A toy robot's torso spins on its pelvis now and then. This part joins the two and is the fixed gear that the torso's timing wheel walks round. Heights are from the joint face, on the waist axis.

- Pelvis roof: underside at -1.5 mm, bore 17.1. Torso floor: top at +1.6, bore 17.2. Both turn freely on the part in room humidity, and it holds them together.
- Two pelvis spring fingers, faces 11.1 either side of the axis, at -6.6 to -5. They hold the part square, and let it click round by quarter turns at about 48 N mm.
- Timing wheel, acetal, 14 mm off: locking rim 18.8 across at 3.45 to 4.75; toothed sector (30 places, module 0.7, shift -0.3) at 4.75 to 7.15. Its hub comes within 11.9 of the axis.
- A 2 mm shaft passes through; a pinion's 4.4 journal runs inside at -2.1 to +1.5.
- A crown gear, 2 to 4.8 mm off centre, rises inside to -3.
- Free height to +7.15: from there to +9.85 the timing wheel's upper ring of teeth, 24.7 across, passes over this part. 100,000 a year.

Everything here shares one axis, so one moulding does it all. Nylon slides well on the acetal wheel and survives the clicks. It also swells in room air, so the neck is 16.8 mm in bores of 17.1 and 17.2.

Below the neck is a skirt, 22 mm across flats with its corners cut to 25.6: the flats rest on the fingers, and the corners spread them for each quarter turn. It is hollow, with 1.4 mm walls, to let the crown gear in. Above the neck, a 20.4 flange overlaps the torso's bore by 1.6 all round and stays 1.7 clear of the timing wheel's hub.

A 13 mm shoe, hollowed to a 19 mm circle, leaves the locking rim 0.1 of play. The ten teeth over it have a shift of +0.3, which thickens their roots, and a gap faces the wheel. At 48 N mm a tooth carries 48 / 3.5 = 14 N.

Skirt and flange both overhang the neck, so the tool needs two slides there.

The part in FreeCAD (millimetres):

```python
"""Waist gear. Stands in the pelvis, held by its square skirt; the torso turns on its neck, and the timing wheel walks round its teeth."""

import math
import FreeCAD as App
import Part
from FreeCAD import Vector

PIN_DRAFT = 0.6
PLAY = 0.2
WAIST_Z = 185
MODULE = 0.5
WAIST_MODULE = 0.7
SHIFT = 0.3
BACKLASH, BORE_PLAY = (0.03, 0.1), 0.1  # off the teeth of pinions and of wheels; with all play taken up, each contact ratio stays over 1.15
SLIP_T = 12
ARM_T = 36
SPIN_T = 8
TIMING_T = 48
SHAFT = 2
WALK_Z, WALK_JOURNAL = (178.4, 182.9, 186.5), 4.4  # the walk pinion's foot, the top of its teeth and the top of its journal
WAIST_T = 10
SECTOR_T = 30
LOCK_D = 18.8
SHOE_D = 13
POST_D, POST_FLANGE, FLANGE_T, POST_Z, LAYERS = 17, 20.4, 1.4, (178.5, 183.1, 186.9), (188.3, 189.6, 192)  # skirt, neck, flange; shoe, teeth, top
POST_SWELL = 0.2  # off the nylon neck, which swells in room air and must still turn in torso and pelvis
CLICK_AF = 22
CLICK_D = 25.6


def slope(degrees):
    return math.tan(math.radians(degrees))


def polar(radius, degrees, u=0.0, v=0.0):
    return u + radius * math.cos(math.radians(degrees)), v + radius * math.sin(math.radians(degrees))


def bearing(a, b):
    return math.degrees(math.atan2(b[1] - a[1], b[0] - a[0]))


def centres(driver, driven, module=MODULE):
    return module * (driver + driven) / 2


def apex(base, near, far):
    """The place of a gear that lies so far from the waist axis and so far from another, to the left of the line between the two."""
    span = math.hypot(*base)
    return polar(near, bearing((0, 0), base) + math.degrees(math.acos((span**2 + near**2 - far**2) / (2 * span * near))))


MAIN_AT, ARM_GEAR_AT = (0, 0), (-centres(SLIP_T, ARM_T), 0)
TIMING_AT = apex(ARM_GEAR_AT, centres(WAIST_T, SECTOR_T, WAIST_MODULE), centres(SPIN_T, TIMING_T))


def peg(d, start, end, draft=PIN_DRAFT):
    """A round post or core pin, d across at its start."""
    height = abs(end - start)
    return Part.makeCone(d / 2, d / 2 - height * slope(draft), height, Vector(0, 0, start), Vector(0, 0, end - start))


def bore(d, start, end, lead=0.25):
    """A through hole with a lead-in at its start."""
    way = math.copysign(1, end - start)
    axis = Vector(0, 0, way)
    mouth = Part.makeCone(d / 2 + 2 * lead, d / 2, 2 * lead, Vector(0, 0, start - way * lead), axis)
    return mouth.fuse(Part.makeCylinder(d / 2, abs(end - start) + 1 - lead, Vector(0, 0, start + way * lead), axis))


def tooth_angle(count, shift, r, module):
    """Half the angle that an involute tooth spans at this radius, in radians."""
    pitch = module * count / 2
    roll = math.sqrt(max((r / pitch / math.cos(math.radians(20))) ** 2 - 1, 0))
    thick = module * (math.pi / 2 + 2 * shift * slope(20)) - BACKLASH[shift < 0]
    return thick / 2 / pitch + slope(20) - math.radians(20) - roll + math.atan(roll)


def teeth(count, shift, start, end, module=MODULE):
    """An involute spur gear with full tips, round roots and a tooth on +x."""
    pitch = module * count / 2
    root, tip = pitch - module * (1.25 - shift), pitch + module * (1 + shift)
    low = max(pitch * math.cos(math.radians(20)), root + module / 4)
    flank, edges = [low, (2 * low + tip) / 3, tip], []

    def at(k, r, way):
        return Vector(*polar(r, 360 * k / count + way * math.degrees(tooth_angle(count, shift, r, module))), start)

    for k in range(count):
        edges += [
            Part.Arc(*[at(k, r, -1) for r in flank]).toShape(),
            Part.LineSegment(at(k, tip, -1), at(k, tip, 1)).toShape(),
            Part.Arc(*[at(k, r, 1) for r in flank[::-1]]).toShape(),
            Part.Arc(at(k, low, 1), at(k + 0.5, root, 0), at(k + 1, low, -1)).toShape(),
        ]
    return Part.Face(Part.Wire(edges)).extrude(Vector(0, 0, end - start))


def square(by, low, high):
    """The square skirt with its corners rounded off, or the hollow that lies so far inside it."""
    draft = -PIN_DRAFT if by else PIN_DRAFT

    def outline(half, z):
        return Part.makePolygon([Vector(x * half, y * half, z) for x, y in ((1, 1), (-1, 1), (-1, -1), (1, -1), (1, 1))])

    half = CLICK_AF / 2 - by
    block = Part.makeLoft([outline(half - (high - low) * slope(draft), low), outline(half, high)], True, True)
    return block.common(peg(CLICK_D - 2 * by, high, low, draft))


skirt, neck_foot, flange, shoe, sector, top = (z - WAIST_Z for z in (*POST_Z, *LAYERS))
walk_top = WALK_Z[1] + 0.15 - WAIST_Z

neck = Part.makeCylinder((POST_D - POST_SWELL) / 2, flange - neck_foot, Vector(0, 0, neck_foot))
body = square(0, skirt, neck_foot).multiFuse([neck, peg(POST_FLANGE, flange, shoe)])

# The shoe is hollowed to the timing wheel's rim, and a gap of the teeth faces the same way
rim = Part.makeCylinder((LOCK_D + PLAY) / 2, top - flange, Vector(*TIMING_AT, flange))
lock = Part.makeCylinder(SHOE_D / 2, sector - shoe, Vector(0, 0, shoe)).cut(rim)
gear = teeth(WAIST_T, SHIFT, sector, top, WAIST_MODULE)
gear = gear.rotated(Vector(0, 0, 0), Vector(0, 0, 1), bearing(MAIN_AT, TIMING_AT) + 180 / WAIST_T)
body = body.multiFuse([lock, gear]).removeSplitter()

# Hollowed round the bearing of the walk pinion
body = body.cut(square(FLANGE_T, skirt - 1, neck_foot - FLANGE_T)).cut(peg(POST_D - 3, skirt, flange))
body = body.fuse(peg(WALK_JOURNAL + 2.8, flange, walk_top)).removeSplitter()
body = body.cut(bore(WALK_JOURNAL + BORE_PLAY, walk_top, flange - 1)).cut(bore(SHAFT + BORE_PLAY, top, flange))

result = body.removeSplitter()
Part.show(result)
```
